On the outside of a robot's wrist, a white cover ends in a flat round face of 72 mm diameter. Three clearance holes for M2.5 screws pass through it on a 59 mm circle, the first at 30 degrees, and the threads begin 3.5 mm behind the face. A coloured cap should finish this end, and its screws should hold the cover as well. The wrist brushes against cartons, so nothing may stick out that could catch. There are two wrists on each robot and 100 robots a year.

A flat disc is all this needs: 70 mm in diameter, so that 1 mm of the white face stays visible round it, and 2.6 mm thick. Its rim is rounded down to 0.9 mm, for cartons to slide over.

The screws' seats lie 1.2 mm up, in 5.8 mm recesses. An M2.5 button head is 1.4 mm high, so it ends flush with the surface. M2.5 × 10 screws pass through cap and cover and still have 5.3 mm of thread, about twice their diameter.

A shallow ring groove, 37 mm in diameter, decorates the face. The cap is sintered in PA12 and painted, since 200 small discs a year don't need a tool.

The part in build123d (millimetres):

```python
"""Outer wrist cap."""

import math
from functools import cache
from build123d import *

X, Y, Z = Vector(1, 0, 0), Vector(0, 1, 0), Vector(0, 0, 1)
DOWN = (Align.CENTER, Align.CENTER, Align.MAX)
CUT = Mode.SUBTRACT


def frame(origin=(0, 0, 0), z=Z, x=None):
    """A place at origin whose z axis points along z."""
    z = Vector(z).normalized()
    return Location(Plane(origin, x_dir=x if x is not None else X - z * z.X if abs(z.X) < 0.9 else Y - z * z.Y, z_dir=z))


def polar(r, angle):
    return r * math.cos(math.radians(angle)), r * math.sin(math.radians(angle))


def circle_of(diameter, count, start=0.0, z=0.0, way=1):
    """Places on a bolt circle at height z, looking up (1) or down (-1)."""
    return [frame((*polar(diameter / 2, start + 360 * k / count), z), Z * way) for k in range(count)]


def lifted(spots, height):
    return [s * Pos(0, 0, height) for s in spots]


def outline(points, plane=Plane.XY):
    """A face through points (u, v); a third number is the radius of that corner."""
    face = Face(Wire.make_polygon([Vector(p[0], p[1]) for p in points]))
    for u, v, r in (p for p in points if len(p) > 2 and p[2]):
        face = face.fillet_2d(r, [face.vertices().sort_by_distance((u, v, 0))[0]])
    return plane.location * (face if face.normal_at().Z > 0 else -face)


def half_section(points):
    """The face that a round piece is revolved from, through points (diameter, z)."""
    return outline([(p[0] / 2, *p[1:]) for p in points], Plane.XZ)


def ring_section(inner, outer, z0, z1):
    return half_section([(inner, z0), (outer, z0), (outer, z1), (inner, z1)])


def holes(spots, diameter, depth):
    """Plain holes, down from each spot."""
    with Locations(*spots):
        Cylinder(diameter / 2, depth, align=DOWN, mode=CUT)


def screw_ways(seats, size, under, over=70):
    """Clearance under each seat and room for the head above it."""
    holes(seats, size + 0.5, under + 0.5)
    holes(lifted(seats, over), 2 * size + 0.8, over)


WRIST_CAP_CIRCLE = 59


def cap_section(d, high):
    return half_section([(0, 0), (d, 0), (d, high / 3), (d - 2 * high, high, high), (0, high)])


def round_cap(d, high, circle, size, start, groove=0):
    seats = circle_of(circle, 3, start, 1.2)
    with BuildPart() as part:
        revolve(cap_section(d, high), Axis.Z)
        if groove:
            revolve(ring_section(groove - 1, groove + 1, high - 0.5, high), Axis.Z, mode=CUT)
        screw_ways(seats, size, 1.2, 5)
    return part.part


@cache
def make_outer_wrist_cap():
    return round_cap(70, 2.6, WRIST_CAP_CIRCLE, 2.5, 30, 37)


result = make_outer_wrist_cap()
```
